In the middle position of an air actuator, a small piston pushes this rod against a gear rack's end and so fixes the angle. One degree is only 0.17 mm, so the rod's reach must be settable by 0.6 either way at assembly, then stay put.

Measure from the face it pushes, a flat metal boss. At 28.25 is the mouth of a hole in the piston: 6.35 across and 3.6 deep, then threaded #10-32 to 12.1 deep. Beyond that the piston is open to a screwdriver until a rubber pad closes it; the rod mustn't touch the pad. Between boss and piston the rod slides through a bush of 6.35 and a nitrile U-cup for a 1/4 inch rod. It carries 294 N, with metal-to-metal blows. Air may be damp. Quantity: 6,000 a year.

A seal that runs on the rod wants a smooth surface that won't rust, so I turn it from 303 and grind it to 6.29, which leaves 0.06 in the bush.

The ground part is 30.55 long and enters the piston's plain hole by 2.3, which keeps the rod straight. It stops 1.3 short of the bottom. That leaves room for the 0.6 of setting: the rod rests on its thread, not on a shoulder, and thread locker fixes it.

The threaded end is 8.8 long and finishes 1.0 inside the hole's far end, so even at full setting it stays 0.4 off the pad. A slot 1 wide and 1.6 deep takes the screwdriver. The neck behind the thread is 3.7 across, the weakest section, at 294 / 10.8 = 27 MPa. The working tip has a 0.6 chamfer to pass the seal's lips, and its 5.1 face presses on the boss at 14 MPa.

CAD program (CadQuery, mm):

```python
"""Stop rod."""

import cadquery as cq

INCH = 25.4
UNF_10 = (4.83, INCH / 32, 4.05)  # #10-32, air ports and stop rods
BLOCK_X = 41.1
FLARE_SEAT_DEPTH = 0.4
RACK_L = 52
RACK_PISTON_L = 24.5
BOSS_H = 2.5
RELIEF_DEPTH = 0.6
ROD_ENTERS = 2.3
ROD_THREAD_L = 8.8  # the rod doesn't bottom: it is set on this thread by up to 0.6 each way, then bonded
ROD_NECK_D, ROD_NECK_W, ROD_CHAMFER = 3.7, 2, 0.6
MAIN_TUBE_L = 41.3
HEAD_T = 10.7
NECK_L = 1.1
HEAD_FACE = NECK_L + HEAD_T
NOSE_L = 7.4  # centres the stop tube
NOSE_END = HEAD_FACE + NOSE_L
ROD_BORE = 6.35
ROD_PLAY = 0.06  # with the bush pressed in
ROD_D = ROD_BORE - ROD_PLAY
SLOT_W, SLOT_DEPTH = 1, 1.6  # for a screwdriver, in the adjusters and the stop rods
MAIN_TUBE_X = BLOCK_X / 2 - FLARE_SEAT_DEPTH
HEAD_X = MAIN_TUBE_X + MAIN_TUBE_L
RACK_PISTON_X = RACK_L / 2
STOP_PISTON_X = HEAD_X + NOSE_END
RACK_BUMPER_X = RACK_PISTON_X + RACK_PISTON_L
ROD_X = RACK_BUMPER_X + BOSS_H
ROD_L = STOP_PISTON_X + RELIEF_DEPTH + ROD_ENTERS - ROD_X  # its setting in the piston gives the middle position


rod = (
    cq.Workplane("XY")
    .circle(ROD_D / 2)
    .extrude(ROD_L)
    .faces("<Z")
    .edges()
    .chamfer(ROD_CHAMFER)
    .faces(">Z")
    .workplane()
    .circle(ROD_NECK_D / 2)
    .extrude(ROD_NECK_W)
    .faces(">Z")
    .workplane()
    .circle(UNF_10[0] / 2)
    .extrude(ROD_THREAD_L - ROD_NECK_W)
    .faces(">Z")
    .edges()
    .chamfer(ROD_CHAMFER)
    .faces(">Z")
    .workplane()
    .rect(ROD_D, SLOT_W)
    .cutBlind(-SLOT_DEPTH)
)

result = rod
```
